Please design the large gear of a two-speed reel's fast ratio. It runs loose on a 14.95 mm crank shaft until a sliding key couples it. It meshes at 33.1 mm centres with a 15-tooth pinion, module 0.7, 20°, tooth shift +0.4, and must give 5.2:1.

Heights are from the gearbox floor, whose pocket has a radius of 29 mm about the crank:
- retaining clip, Ø23 mm: top at 0.6 mm
- key, 20.5 × 4.9 mm, coupled: 2.4 to 4.7 mm; uncoupled, it must be wholly free by 4.9 mm
- spacer ring, Ø22.4 to 26.7 mm, which keeps the gear in place: from 4.95 mm up
- slow pinion, which the gear overlaps: from 6.4 mm up

The crank puts in up to 12 Nm. The key should find its place within a quarter turn. Greased, with some salt. 3,000 yearly.

5.2 × 15 gives 78 teeth. With the same +0.4 shift as the pinion, the tips reach 28.3 mm radius, 0.7 mm inside the pocket. At 12 Nm the teeth carry 12,000 / 27.8 = 430 N; on a 5 mm face that is about 290 MPa, so I use 420 stainless, turned, hobbed and hardened.

Two crossed slots, 5.3 mm wide and 24 mm long, give the key a place every 90° with 0.2 mm of play a side. Their corners are rounded to 1.7 mm for a cutter.

A recess, 27 mm across and 0.8 mm deep, takes the end of the spacer ring. It also ends the slots early, so that the key is free by 4.9 mm while the teeth keep their full width.

The bore is 15 mm, a running fit. Ten 9 mm holes take out mass and leave 2.6 mm of rim under the tooth roots.

CAD program (CadQuery, mm):

```python
"""High gear. z = 0 is its face toward the clip, 0.7 mm above the gearbox floor; z runs up from there, like the brief's heights."""

from math import acos, cos, degrees, pi, radians, sin, tan
import cadquery as cq


def polar(r, angle):
    return r * cos(radians(angle)), r * sin(radians(angle))


MODULE, TOOTH_SHIFT, BACKLASH = 0.7, 0.4, 0.05
HIGH = (15, 78)
GEAR_W = 5
GEAR_BORE = 15
GEAR_RECESS = 0.8
KEY = (20.5, 4.9, 2.28)


def tip_radius(teeth):
    return MODULE * (teeth / 2 + 1 + TOOTH_SHIFT)


def involute(teeth):
    """A spur gear's outline, 20 degrees, with a tooth on +x."""
    inv, base, tip = (lambda a: tan(a) - a), MODULE * teeth / 2 * cos(radians(20)), tip_radius(teeth)
    root, half = tip - 2.25 * MODULE, (pi / 2 + 2 * TOOTH_SHIFT * tan(radians(20)) - BACKLASH / MODULE) / teeth + inv(radians(20))
    middle = (root + tip) / 2

    def on(r, side, k):
        return polar(r, 360 * k / teeth + side * degrees(half - inv(acos(base / r))))

    wire = cq.Workplane("XY").moveTo(*on(root, -1, 0))
    for k in range(teeth):
        if k:
            wire = wire.lineTo(*on(root, -1, k))
        wire = (
            wire.threePointArc(on(middle, -1, k), on(tip, -1, k))
            .lineTo(*on(tip, 1, k))
            .threePointArc(on(middle, 1, k), on(root, 1, k))
        )
    return wire.close()


def lightening(teeth):
    """Diameter, pitch radius and count of the holes round a main gear."""
    inner, outer = 15, tip_radius(teeth) - 4
    return round(outer - inner), (inner + outer) / 2, 10


teeth = HIGH[1]
d, pitch_radius, count = lightening(teeth)

result = (
    involute(teeth)
    .extrude(GEAR_W)
    .faces(">Z")
    .workplane(origin=(0, 0, GEAR_W))
    .cboreHole(GEAR_BORE, 27, GEAR_RECESS)
)

slot = (
    cq.Workplane("XY")
    .box(24, KEY[1] + 0.4, GEAR_W, centered=(True, True, False))
    .edges("|Z")
    .fillet(1.7)
)
for angle in (0, 90):
    result = result.cut(slot.rotate((0, 0, 0), (0, 0, 1), angle))

result = (
    result.faces(">Z")
    .workplane(origin=(0, 0, GEAR_W))
    .polarArray(pitch_radius, 0, 360, count)
    .hole(d)
)
```
